At each end of a servo motor's laminated stator, a short round step must centre an aluminium housing on the stator's bore. The step is 2.5 mm long and is built from these pieces, bonded to the stack.

All sizes are from the shaft axis. The housing's seat is 64 mm in diameter and 2.8 mm deep, and clamps against the square stack behind the step. The first 0.8 mm of that depth is widened to 66.6 mm for an O-ring round the step, and a 0.3 mm chamfer follows, so the last 1.4 mm of the step guides the housing. The rotor's bore is 37 mm. The windings run through the step in 24 slots, 15° apart. Each slot has a 1.6 mm mouth and is wound from radius 19.3 to 27.5, between teeth 2.5 mm wide with parallel sides. Its bottom corners are rounded at 1 mm, and paper liners slide through without a step. The tie screws pass outside, at radius 40.

Alternating stray flux from the winding heads reaches it at 200 Hz. Ten go into each motor, so 50,000 a year.

Since stray flux alternates at 200 Hz, a solid ring would carry eddy currents. The step is built from thin sheets instead: M400-50A, 0.5 mm thick, phosphated for insulation. Five make up the 2.5 mm.

At 50,000 a year the sheets are stamped. Bore and slots match the stack's, so the liners pass smoothly. The rim is a plain circle, since the tie screws run outside it. About 4.4 mm of steel remains behind the slots once the rim is ground, which keeps the teeth in one piece.

Stamped rims never line up well enough to centre a housing. They are ground together on the bonded stack, true to the bore, to 63.96 mm. That leaves 0.04 mm of play in the 64 mm seat. A die that cut the rim at 63.96 mm would leave nothing to grind, and any truing would make the step undersize and loose in its seat. So the die cuts the rim at 64.4 mm, which leaves 0.22 mm a side. The seat is 0.3 mm deeper than the step, so the housing clamps on the square sheets.

The model, in CadQuery:

```python
"""Register sheet as stamped, with stock on its rim that is ground off on the bonded stack."""

from math import cos, radians, tan
import cadquery as cq

REGISTER_D = 64
REGISTER_PLAY = 0.04
RIM_STOCK = 0.22  # a side, for grinding the rims true to the bore
SHEET_T = 0.5
STATOR_BORE = 37
SLOTS = 24
SLOT_MOUTH, SLOT_TOP, SLOT_BOTTOM, SLOT_R, TOOTH_W = 1.6, 19.3, 27.5, 1, 2.5
SLOT_PITCH = 360 / SLOTS


def lean(length, angle):
    return length * tan(radians(angle))


def slot_half_width(x):
    """Half the width of a slot between teeth with parallel sides."""
    return lean(x, SLOT_PITCH / 2) - TOOTH_W / 2 / cos(radians(SLOT_PITCH / 2))


def slot_outline():
    side = [(STATOR_BORE / 2 - 1, SLOT_MOUTH / 2), (SLOT_TOP, SLOT_MOUTH / 2),
            (SLOT_TOP, slot_half_width(SLOT_TOP)), (SLOT_BOTTOM, slot_half_width(SLOT_BOTTOM))]
    return [(x, -y) for x, y in side] + side[::-1]


SLOT_ANGLES = [SLOT_PITCH * (k + 0.5) for k in range(SLOTS)]

slot = (
    cq.Workplane("XY")
    .polyline(slot_outline())
    .close()
    .extrude(SHEET_T)
    .edges("|Z")
    .edges(">X")
    .fillet(SLOT_R)
)

sheet = (
    cq.Workplane("XY")
    .circle((REGISTER_D - REGISTER_PLAY) / 2 + RIM_STOCK)
    .circle(STATOR_BORE / 2)
    .extrude(SHEET_T)
)
for angle in SLOT_ANGLES:
    sheet = sheet.cut(slot.rotate((0, 0, 0), (0, 0, 1), angle))

result = sheet
```
